The last joint of a robot arm ends in a torque-sensing wheel. This part joins it to exchangeable tools. Measure from the tool face, backward; angles run anticlockwise from the tool's dowel, as seen on the tool face.

- Tool side: ISO 9409-1-50-4-M6, so four M6 on Ø50 at 45°, pilot Ø31.5 H7, one 6 mm dowel on Ø50.
- Wheel: Ø83.9 and 10 mm thick. Its rim, Ø67 inside, has its front face at 16 mm, with eight M4 threads on Ø75, the first at 0°, and a 3 mm dowel at 22.5°.
- A circuit board with its screws and leads stands 5.6 mm in front of that face, inside Ø64.
- An electrical connector sits in the middle: body Ø12, flange Ø22, with a 2 mm peg 8.5 mm off the axis at 0°.
- A plastic collar of 94.4 mm bore slides over the part from the front and takes M3 screws at 28.5 mm, at 0°, 128° and 244°.
- Behind the wheel the joint's housing stands still: Ø74 from 27 mm on, and twelve M3 screw heads on Ø84 from 34 mm on.
- Load: 20 kg, and 82 N m of twist.
- Tools are changed often. 40 a year.

Tools are changed often, so the threads and dowel hole should not wear: I choose C45 steel, nickel-plated. The part is round, so it is turned and then drilled, and engraved before it is plated.

It is a cup of Ø94, 33 mm long. The front web is 9.5 mm thick, which gives the M6 threads 1.6 diameters and leaves 6.5 mm behind it for the board's 5.6 mm. The pilot is 6 mm deep and also takes the connector's flange. A 12 mm bore carries its body, and a 2.1 mm hole its peg.

The M6 threads run right through the web, and the board's screws and leads begin 16 - 5.6 = 10.4 mm behind the tool face. A tool screw that is too long can damage the board, and the thread doesn't stop it. So "max. 9 mm" is engraved 0.3 mm deep in the tool face, between two of the threads, where it is read before the tool covers it. A screw that keeps to it ends 10.4 - 9 = 1.4 mm short of the board's screws and leads.

Behind the web, a bore of Ø84 centres the part on the wheel. Its wall is 5 mm thick and runs on past the wheel to take the collar's three M3 screws. It ends 1 mm short of the housing's screw heads.

Eight M4 screws go in from the front. Their heads lie 1 mm under the face, so the tool seats flat. At 4 kN each and a friction of 0.12 they hold 8 × 4000 × 0.12 × 0.0375 = 144 N m, against 82.

The part in build123d (millimetres):

```python
"""Tool flange. z runs forward to the tool, and the tool face lies at z = 45: what lies d mm behind that face is at z = 45 - d. x points to the tool's dowel."""

import math
from typing import NamedTuple
from build123d import *

CUT = Mode.SUBTRACT
FORWARD = (1, 0, 0)
UPWARD = (0, 0, 1)
FLIP = Rot(180, 0, 0)
LEAD_IN = 0.5
PITCH = {3: 0.5, 4: 0.7, 5: 0.8, 6: 1, 8: 1.25, 10: 1.5, 12: 1.75, 16: 2, 20: 2.5}
TAP_DRILL = {3: 2.5, 4: 3.3, 5: 4.2, 6: 5, 8: 6.8, 10: 8.5, 12: 10.2, 16: 14, 20: 17.5}
CLEARANCE = {3: 3.4, 4: 4.5, 5: 5.5, 6: 6.6, 8: 9, 10: 11, 12: 13.5, 16: 17.5}
HEAD = {3: 5.5, 4: 7, 5: 8.5, 6: 10, 8: 13, 10: 16, 16: 24}


def facing(at, way, x=FORWARD):
    return Location(Plane(at, x_dir=x, z_dir=way))


def polar(r, angle):
    return r * math.cos(math.radians(angle)), r * math.sin(math.radians(angle))


def circle_of(pcd, count, start=0.0):
    return [polar(pcd / 2, start + 360 * k / count) for k in range(count)]


def turned(*runs):
    """A body of revolution about z. Each run is a corner (radius, z) or a list of points on a smooth curve."""
    with BuildPart() as body:
        with BuildSketch(Plane.XZ):
            with BuildLine():
                ends = [(run[0], run[-1]) if isinstance(run, list) else (run, run) for run in runs]
                for run, (_, last), (first, _) in zip(runs, ends, ends[1:] + ends[:1]):
                    if isinstance(run, list):
                        Spline(*run)
                    if math.dist(last, first) > 1e-6:
                        Line(last, first)
            make_face()
        revolve(axis=Axis.Z)
    return body.part


def stepped(steps, end, bore=False):
    """One side of a turned section, from the top down. steps: (diameter, z where it begins). Each outer corner has a lead-in."""
    way = 1 if bore else -1
    radii, levels, points = [d / 2 for d, _ in steps], [z for _, z in steps] + [end], []
    for k, r in enumerate(radii):
        for near, z, down in ((k - 1, levels[k], -1), (k + 1, levels[k + 1], 1)):
            corner = [(r, z)]
            if r and (not 0 <= near < len(radii) or way * (radii[near] - r) > 1.5 * LEAD_IN):
                corner = [(r + way * LEAD_IN, z), (r, z + down * LEAD_IN)]
            points += corner[::-down]
    return points


class Section(NamedTuple):
    """A turned piece: outside and inside as steps from the top down, and the z of its lower end."""
    outside: list
    inside: list
    end: float

    def solid(self):
        return turned(*stepped(self.outside, self.end), *stepped(self.inside, self.end, bore=True)[::-1])


class Holes(NamedTuple):
    """Like holes, sunk along -z from the level top. kind: drill, tap or ream; sink: a counterbore (diameter, depth) or a countersink (diameter,)."""
    kind: str
    d: float
    points: list
    top: float
    depth: float
    through: bool = False
    sink: tuple = ()

    @property
    def drill(self):
        return {"drill": self.d, "tap": TAP_DRILL.get(self.d), "ream": round(self.d - 0.2, 1)}[self.kind]

    @property
    def drilled(self):
        """How deep the drill's full diameter goes."""
        return self.depth + (0 if self.through else {"drill": 0, "tap": 2 * PITCH.get(self.d, 0), "ream": 1}[self.kind])

    def cutter(self):
        r, tip = self.d / 2, self.drill / 2
        mouth = [(r, 0.2)]
        if self.sink:
            wide = self.sink[0] / 2
            mouth = [(wide, 0.2), (wide, -self.sink[1]), (r, -self.sink[1])] if self.sink[1:] else [(wide, 0.2), (wide, 0), (r, r - wide)]
        floor = [(r, -self.depth - 0.2), (0, -self.depth - 0.2)] if self.through else [(r, -self.depth), (tip, -self.depth), (tip, -self.drilled), (0, -self.drilled - 0.6 * tip)]
        return turned((0, 0.2), *mouth, *floor)


def cutters(patterns, at=Location()):
    return [at * Pos(x, y, holes.top) * tool for holes in patterns for tool in [holes.cutter()] for x, y in holes.points]


class Reducer(NamedTuple):
    size: int
    ratio: int
    rated: int  # N m
    peak: int
    tilt: int  # N m that its bearing takes
    grams: int
    od: float  # flange: diameter, thickness, bolt circle, screws, thread
    ft: float
    pcd: float
    n: int
    m: int
    body: float  # body: diameter, depth under the flange, bore of the hollow shaft
    depth: float
    bore: float
    outz: float  # output: face, diameter, bolt circle, screws, thread
    outd: float
    opcd: float
    on: int
    om: int
    inz: float  # input: face, diameter, bolt circle, thread
    ind: float
    ipcd: float
    im: int


class Motor(NamedTuple):
    od: float
    stack: float
    coil: float  # height of an end winding
    gap_d: float
    bore: float
    slots: int
    poles: int
    torque: float  # N m
    amps: float
    grams: tuple  # stack, windings, rotor


class Plug(NamedTuple):
    """A latching plug in its socket."""
    name: str
    rating: str
    size: tuple
    grams: float


class Rear(NamedTuple):
    """What sits behind the motor."""
    name: str
    journal: float
    shaft_bore: float
    bearing: float
    tube: float  # the cable tube's journal, its bore, and the outside and width of its bearing
    tube_bore: float
    tube_bearing: float
    tube_bearing_w: float
    brake_d: float
    brake_h: float
    pcd: float  # screws of brake and carrier
    m: int
    disc: float  # brake disc and code rings
    lead: float  # the motor's leads in their sheath
    plug: Plug
    plug_r: float
    waves: int  # the wave washer, and its sheet
    wave_t: float


class Board(NamedTuple):
    name: str
    od: float
    bore: float
    pcd: float


class Sensor(NamedTuple):
    od: float
    thick: float
    pcd: float
    n: int
    m: int
    hub: float
    rim: float  # the rim's inner diameter
    spoke: float
    pocket: float  # sunk in each spoke from both sides, it leaves a shear web that gives 0.23 to 0.32 mV/V at rated torque
    web: float
    dowel: int
    board: Board


BACK_WALL = 10
CODE_T = 5
CODE_GAP = 0.5
READER_T = 2.5
CODE_DEEP = CODE_T + 2 * CODE_GAP
GUIDE_SEAT = 4.5
POWER_PLUG = Plug("Power plug", "6 poles, 5.7 mm pitch, 600 V 23 A", (45, 19, 13), 24)
WRIST_PLUG = Plug("Wrist motor plug", "6 poles, 3 mm pitch, 600 V 8 A", (25, 10, 8), 4)
LARGE = Rear("large", 50, 42, 65, 40, 36, 50, 6, 96, 16, 84, 4, 72, 5, POWER_PLUG, 35, 5, 0.5)
MINI = Rear("mini", 20, 17, 32, 15, 13, 21, 4, 47, 16, 38.5, 3, 30, 2.2, WRIST_PLUG, 16.5, 3, 0.35)
J2_BRAKE_H = 21  # J2's brake is longer than the others of its diameter: it has stronger springs, and a deeper coil to lift them
LARGE_BOARD, SMALL_BOARD = Board("large", 85, 45, 66), Board("small", 60, 28, 44)


class Drive(NamedTuple):
    gear: Reducer
    motor: Motor
    brake: float  # N m; through the gear it holds 1.5 times the joint's load or more, and stays under the reducer's peak
    rear: Rear
    sensor: Sensor
    plate: float  # thickness of the motor housing's flange
    pilot: float  # its diameter in the link
    track: float  # the lip seal's inner and outer diameter
    seal: float

    @property
    def stack_top(self):
        return self.gear.inz - 5

    @property
    def stack_end(self):
        return self.stack_top - self.motor.stack

    @property
    def step(self):
        return self.stack_end - 2

    @property
    def wall(self):
        return self.stack_end - (9.5 if self.rear is LARGE else 8)

    @property
    def back(self):
        return self.wall - BACK_WALL

    @property
    def brake_h(self):
        return J2_BRAKE_H if self is D58 else self.rear.brake_h

    @property
    def brake_end(self):
        return self.back - self.brake_h

    @property
    def reader_end(self):
        return self.brake_end - CODE_DEEP - READER_T

    @property
    def tube_end(self):
        return self.reader_end - CODE_DEEP - self.rear.tube_bearing_w

    @property
    def end(self):
        """The carrier's back."""
        return self.tube_end - GUIDE_SEAT

    @property
    def top(self):
        return self.gear.outz + self.sensor.thick

    @property
    def hub_seat(self):
        return self.gear.bore + 10

    @property
    def sunk(self):
        """How deep the hub screws' heads are sunk; they are where the board covers them."""
        return (self.gear.om + 0.2) * (self.gear.opcd - HEAD[self.gear.om] < self.sensor.board.od)

    @property
    def side(self):
        """Which way round its plugs lie."""
        return -1 if self is D45 else 1

    @property
    def board_turn(self):
        """The gauges' leads pass between the hub screws' heads."""
        return 0 if self.sunk else -180 / self.gear.on


D58 = Drive(Reducer(58, 160, 969, 2390, 2180, 18500, 240, 20, 220, 18, 8, 196, 52, 60, 38, 166, 128, 12, 10, -62, 90, 76, 5),
            Motor(150, 25, 7.5, 116, 98, 36, 42, 9, 9.5, (1230, 560, 600)), 12, LARGE, Sensor(236, 20, 216, 12, 10, 150, 194, 22, 14, 3, 8, LARGE_BOARD), 10, 206, 248, 258)
D45 = Drive(Reducer(45, 160, 402, 882, 1120, 9660, 195, 16, 180, 18, 6, 160, 44, 52, 32, 134, 100, 12, 8, -52, 70, 61, 4),
            Motor(115, 25, 6.5, 87, 72, 24, 28, 4.3, 6, (770, 280, 370)), 4.5, LARGE, Sensor(192, 18, 175, 12, 8, 118, 156, 16, 11, 2, 6, LARGE_BOARD), 14, 168, 204, 216)
D20 = Drive(Reducer(20, 100, 40, 82, 180, 1330, 95, 8, 84, 12, 3, 74, 25.5, 21, 19, 62, 46, 8, 4, -31.5, 35, 29, 3),
            Motor(60, 10, 4.5, 45, 35, 18, 20, 0.5, 1, (85, 30, 55)), 0.6, MINI, Sensor(84, 10, 75, 8, 4, 54, 67, 8, 5.5, 1, 3, SMALL_BOARD), 8, 80, 138, 148)


def rim_points(drive):
    return circle_of(drive.sensor.pcd, drive.sensor.n)


def rim_dowel(drive):
    return circle_of(drive.sensor.pcd, 1, 180 / drive.sensor.n)


# The collar's figures are measured backward from the tool face, and its angles run clockwise on that face: 116 and 232 degrees are the brief's 244 and 128. FLIP turns the screws' places over
COLLAR_END = 24
COLLAR_R = 57
COLLAR_SCREWS = [Rot(0, 0, turn) * facing((COLLAR_R - 4, 0, 28.5), FORWARD, UPWARD) for turn in (0, 116, 232)]
FLANGE_D, FLANGE_PCD, FLANGE_M, FLANGE_PILOT, FLANGE_DOWEL, FLANGE_T = 94, 50, 6, 31.5, 6, 16
FLANGE_ROOM, FLANGE_RECESS, FLANGE_BORE = 6.5, 6, 12  # over the sensor's board, for the tool's pilot, and for the tool connector
FLANGE_FACE = D20.top + FLANGE_T
FLANGE_POINTS, FLANGE_PIN = circle_of(FLANGE_PCD, 4, 45), circle_of(FLANGE_PCD, 1)
PEG_D = 2
PEG_AT = circle_of(17, 1)
MARK, MARK_SIZE, MARK_DEEP, MARK_AT = "max. 9 mm", 4, 0.3, (0, FLANGE_PCD / 2)  # how far the tool's screws may go in, engraved between two of their threads
FLANGE_PEG_HOLES = [Holes("drill", PEG_D + 0.1, PEG_AT, FLANGE_FACE - FLANGE_RECESS, FLANGE_T - FLANGE_RECESS - FLANGE_ROOM, True)]
FLANGE_SECTION = Section([(FLANGE_D, FLANGE_FACE)], [(FLANGE_PILOT, FLANGE_FACE), (FLANGE_BORE, FLANGE_FACE - FLANGE_RECESS), (D20.sensor.rim, D20.top + FLANGE_ROOM), (D20.sensor.od, D20.top)], FLANGE_FACE - COLLAR_END - 9)
FLANGE_HOLES = [Holes("drill", CLEARANCE[D20.sensor.m], rim_points(D20), FLANGE_FACE, FLANGE_T, True, (8, 5)), Holes("tap", FLANGE_M, FLANGE_POINTS, FLANGE_FACE, FLANGE_T - FLANGE_ROOM, True),
                Holes("ream", FLANGE_DOWEL, FLANGE_PIN, FLANGE_FACE, 7), Holes("ream", D20.sensor.dowel, rim_dowel(D20), FLANGE_FACE, FLANGE_T, True)]
FLANGE_RIM_HOLES = [([Holes("tap", 3, [(0, 0)], FLANGE_D / 2 - COLLAR_R + 4, (FLANGE_D - D20.sensor.od) / 2, True)], Pos(0, 0, FLANGE_FACE) * FLIP * at) for at in COLLAR_SCREWS]

with BuildPart() as flange:
    add(FLANGE_SECTION.solid())
    add(cutters(FLANGE_HOLES + FLANGE_PEG_HOLES) + [tool for holes, at in FLANGE_RIM_HOLES for tool in cutters(holes, at)], mode=CUT)
    with BuildSketch(Plane.XY.offset(FLANGE_FACE)):
        with Locations(MARK_AT):
            Text(MARK, MARK_SIZE)
    extrude(amount=-MARK_DEEP, mode=CUT)

result = flange.part
```
